Everything in a servo motor's optical encoder is mounted on this base. Heights count from the motor's rear face, which has a 50 mm bore 6.5 mm deep, an O-ring, M4 threads on a 95 mm circle at 45° and a 3 mm dowel at radius 43.5 mm, 28°. A 22 mm coupling hub turns below 4 mm, and its 10.5 mm nose reaches up to 8.6 mm. Two 8 × 16 × 5 mm bearings with a 3 mm spacer start at 9 mm; the spindle's 48 mm disc runs at 25.3 mm. A 5 mm lamp sits at radius 20 mm, 180°, from 17 mm up. The board lies at 30 mm, on M3 screws at radius 29.5 mm (35°, 145°, 270°) and 2.5 mm dowels (0°, 215°). An 84 mm square cover with a 74.6 mm bore sits at 8.5 mm and seals over a 2 mm O-ring, held by four M3 screws on a 90 mm circle at 55°. Coolant splashes the outside; 20,000 are needed yearly.

Lamp, disc and board must keep their places to each other, so one piece carries all three: a die casting in A380, turned, reamed and tapped where parts fit.

A tower in the middle holds both bearings in one bore of 16.02 mm, which leaves 0.02 mm for the bond. A lip below stops the first ring. Inside the tower's foot is the room for the coupling hub.

Five posts rise to the board, three tapped and two with dowel holes. They stand outside the disc and are joined to the rim by webs. They are cored from below, so no thick lump of metal forms at their feet. The lamp has its own small tower, slit for its leads.

A 74.3 mm rim guides the cover and carries the O-ring in a groove 71.3 mm across.

The M4 heads sit in corner notches, 0.5 mm under the cover's seat. The cover hides them, and they lie outside the seal.

The part in CadQuery (millimetres):

```python
"""Encoder base. Z runs along the motor's axis from its front flange face; the motor's rear face, where the brief's heights start, lies at REAR_Z = 105."""

import math
import cadquery as cq

REAR_Z = 105
BASE_Z = 113.5
END_Z = 147
STOCK = 0.6  # on the machined faces of die castings
PLAY = 0.04  # off a spigot's diameter
LEAD = 0.5  # lead-in chamfers
TAP_DRILL = {3: 2.5, 4: 3.3, 5: 4.2, 8: 6.8}
CLEAR = {3: 3.4, 4: 4.5, 5: 5.5, 8: 9}
REAR_BEARING, REAR_BEARING_Z = (25, 62, 17), 76
SMALL_BEARING, SMALL_BEARING_Z, SPACER_L = (8, 16, 5), 114, 3
BOND_GAP = 0.02
WAVE_Z = REAR_BEARING_Z + REAR_BEARING[2]
ENCODER_PILOT_D = 50
DOWEL_R = 43.5
DOWEL_ANGLE = 28
DOWEL_HOLE = 3.2
ENCODER_W, ENCODER_CORNER_D = 84, 105
COVER_PCD = 90
COVER_ANGLE = 55
BASE_PCD, BASE_NOTCH_W, BASE_SEAT_Z = 95, 8.4, 109
BASE_PILOT_Z, BASE_FLOOR_Z = 99.5, 109.5
BASE_RIM_D, BASE_RIM_Z, BASE_RIM_GROOVE_Z = 74.3, 119, 114.7
COVER_GROOVE_W = 3
COVER_GROOVE_D = 71.3
TOWER_Z = SMALL_BEARING_Z + 2 * SMALL_BEARING[2] + SPACER_L
LIP_D, LIP_Z = 14, 112.5
BASE_CORE_R = 33.5  # pockets under the posts
POST_R, POST_D, POST_ANGLES, PCB_Z = 29.5, 6.5, (35, 145, 270), 135
PCB_PIN_D = 2.5
PCB_PIN_DEPTH = 3.5
PCB_PIN_ANGLES = (215, 0)
TRACK_R, LAMP_D, LAMP_Z, LAMP_SLOT = 20, 5, 122, 3.4  # the light passes the disc at -X
HUB_D = 22


def polar(r, angle):
    return r * math.cos(math.radians(angle)), r * math.sin(math.radians(angle))


def four(pcd, angle):
    return [polar(pcd / 2, angle + 90 * k) for k in range(4)]


def level(z):
    return cq.Workplane("XY", origin=(0, 0, z))


def section(points):
    """Half a section (r, z), revolved about Z. Corners are (r, z), or (r, z, radius) where they are rounded."""
    corners = [p[:2] for p in points]
    sketch = cq.Sketch().polygon(corners + corners[:1])
    for x, y, radius in (p for p in points if len(p) > 2):
        sketch = sketch.reset().vertices(cq.selectors.NearestToPointSelector((x, y, 0))).fillet(radius)
    return cq.Workplane("XZ").placeSketch(sketch.reset()).revolve(360, (0, 0, 0), (0, 1, 0))


def bore(d, z0, z1):
    return section([(0, z0), (d / 2, z0), (d / 2, z1), (0, z1)])


def ring(d0, d1, z0, z1):
    return section([(d0 / 2, z0), (d1 / 2, z0), (d1 / 2, z1), (d0 / 2, z1)])


def cones(points, z, r0, r1, height):
    return level(z).pushPoints(points).eachpoint(cq.Solid.makeCone(r0, r1, height), True)


def tapped(size, thread, drill):
    """A blind tapped hole that goes down from z = 0."""
    r, core = size / 2, TAP_DRILL[size] / 2
    return section([(0, 1), (r, 1), (r, -thread), (core, -thread), (core, -drill), (0, -drill - 0.36 * core)])


def cut_square(width, corner_d, radius):
    return cq.Sketch().rect(width, width).circle(corner_d / 2, mode="i").reset().vertices().fillet(radius).reset()


DOWEL = polar(DOWEL_R, DOWEL_ANGLE)
DOWEL_PRESS, DOWEL_ROOM = 0.01, 0.7  # off the holes of the board's dowels, and under their ends


def base_casting():
    pilot, rim, seat = ENCODER_PILOT_D / 2 + STOCK, BASE_RIM_D / 2 + STOCK, SMALL_BEARING[1] / 2 - STOCK
    face, back, front, rim_top, tower = REAR_Z - STOCK, BASE_Z + STOCK, BASE_PILOT_Z, BASE_RIM_Z, TOWER_Z
    angles = POST_ANGLES + PCB_PIN_ANGLES

    casting = level(face).placeSketch(cut_square(ENCODER_W, ENCODER_CORNER_D, 1.5)).extrude(back - face, taper=1.8)
    casting = casting.cut(bore(BASE_RIM_D - 2, front, tower))
    casting = casting.union(section([  # pilot, floor, rim for the cover, bearing tower and the room for the coupling
        (pilot - 4.6, front), (pilot, front), (pilot + 0.3, face), (rim + 0.3, face), (rim + 0.3, back), (rim, rim_top), (rim - 4.6, rim_top),
        (rim - 5.2, BASE_FLOOR_Z, 1), (15.5, BASE_FLOOR_Z, 1), (11.7, LIP_Z + 4, 3), (11.2, tower), (seat, tower), (seat - 0.6, SMALL_BEARING_Z + STOCK),
        (LIP_D / 2 - STOCK, SMALL_BEARING_Z + STOCK), (LIP_D / 2 - STOCK - 0.2, LIP_Z), (HUB_D / 2 - 3, LIP_Z, 1), (HUB_D / 2 + 1, BASE_FLOOR_Z + 0.5, 1),
        (HUB_D / 2 + 1.6, REAR_Z, 1), (pilot - 5, REAR_Z, 1)]))

    # posts for the board's screws and dowels
    casting = casting.union(cones([polar(POST_R, angle) for angle in angles], BASE_FLOOR_Z - 1,
                                  POST_D / 2 + 0.8, POST_D / 2, PCB_Z + STOCK - BASE_FLOOR_Z + 1))
    # cored from below
    casting = casting.cut(cones([polar(BASE_CORE_R, angle) for angle in angles], face, 3.5, 3, BASE_FLOOR_Z - face - 1))
    for angle in angles:  # webs from the posts to the rim
        casting = casting.union(
            level(BASE_FLOOR_Z - 1)
            .pushPoints([polar(POST_R + 1.5, angle)])
            .slot2D(3 + POST_D + 2.2, POST_D + 2.2, angle)
            .extrude(rim_top - BASE_FLOOR_Z + 1, taper=2)
        )

    # the lamp's tower, slit for its leads
    casting = casting.union(cones([(-TRACK_R, 0)], BASE_FLOOR_Z - 1, 5.6, 5, TOWER_Z - BASE_FLOOR_Z + 1))
    casting = casting.cut(
        level(TOWER_Z)
        .pushPoints([(-TRACK_R - 3, 0)])
        .slot2D(6 + LAMP_SLOT + 0.6, LAMP_SLOT + 0.6)
        .extrude(BASE_Z - TOWER_Z, taper=2.7)
    )

    # notches for the screws' heads, open to the corners
    return casting.cut(
        level(back)
        .polarArray(BASE_PCD / 2 + 4, 45, 360, 4)
        .slot2D(8 + BASE_NOTCH_W + 0.3, BASE_NOTCH_W + 0.3)
        .extrude(BASE_SEAT_Z - back, taper=4.5)
    )


BASE_PILOT_R = (ENCODER_PILOT_D - PLAY) / 2
BASE_PILOT = [(BASE_PILOT_R - LEAD, BASE_PILOT_Z), (BASE_PILOT_R, BASE_PILOT_Z + LEAD), (BASE_PILOT_R, REAR_Z)]
BASE_RIM = [(BASE_RIM_D / 2 - LEAD, BASE_RIM_Z), (BASE_RIM_D / 2, BASE_RIM_Z - LEAD), (BASE_RIM_D / 2, BASE_Z)]
BASE_SEAT_R = (SMALL_BEARING[1] + BOND_GAP) / 2
BASE_SEAT = [(BASE_SEAT_R + 0.3, TOWER_Z), (BASE_SEAT_R, TOWER_Z - 0.3), (BASE_SEAT_R, SMALL_BEARING_Z), (LIP_D / 2, SMALL_BEARING_Z), (LIP_D / 2, LIP_Z - 0.5)]
POSTS, POST_THREAD = [polar(POST_R, angle) for angle in POST_ANGLES], (6, 8)
PCB_PINS = [polar(POST_R, angle) for angle in PCB_PIN_ANGLES]

far = ENCODER_CORNER_D
base = (
    base_casting()
    .cut(section([(0, BASE_PILOT_Z), *BASE_PILOT, (far, REAR_Z), (far, WAVE_Z), (0, WAVE_Z)]))
    .cut(section([(0, PCB_Z), (BASE_RIM[0][0], PCB_Z), *BASE_RIM, (far, BASE_Z), (far, END_Z), (0, END_Z)]))
    .cut(section([(0, TOWER_Z), *BASE_SEAT, (0, LIP_Z - 0.5)]))
    .cut(ring(COVER_GROOVE_D, BASE_RIM_D + 1, BASE_RIM_GROOVE_Z, BASE_RIM_GROOVE_Z + COVER_GROOVE_W))
    .copyWorkplane(level(END_Z)).pushPoints(four(BASE_PCD, 45)).hole(CLEAR[4], END_Z)
    .copyWorkplane(level(END_Z)).pushPoints(four(COVER_PCD, COVER_ANGLE)).hole(3, END_Z)  # M3
    .cut(level(PCB_Z).pushPoints(POSTS).eachpoint(tapped(3, *POST_THREAD).val(), True))
    .copyWorkplane(level(PCB_Z)).pushPoints(PCB_PINS).hole(PCB_PIN_D - DOWEL_PRESS, PCB_PIN_DEPTH + DOWEL_ROOM)
    .copyWorkplane(level(END_Z)).pushPoints([DOWEL]).hole(DOWEL_HOLE, END_Z)
    .cut(level(LAMP_Z).pushPoints([(-TRACK_R, 0)]).circle(LAMP_D / 2).extrude(10))
)

result = base
```
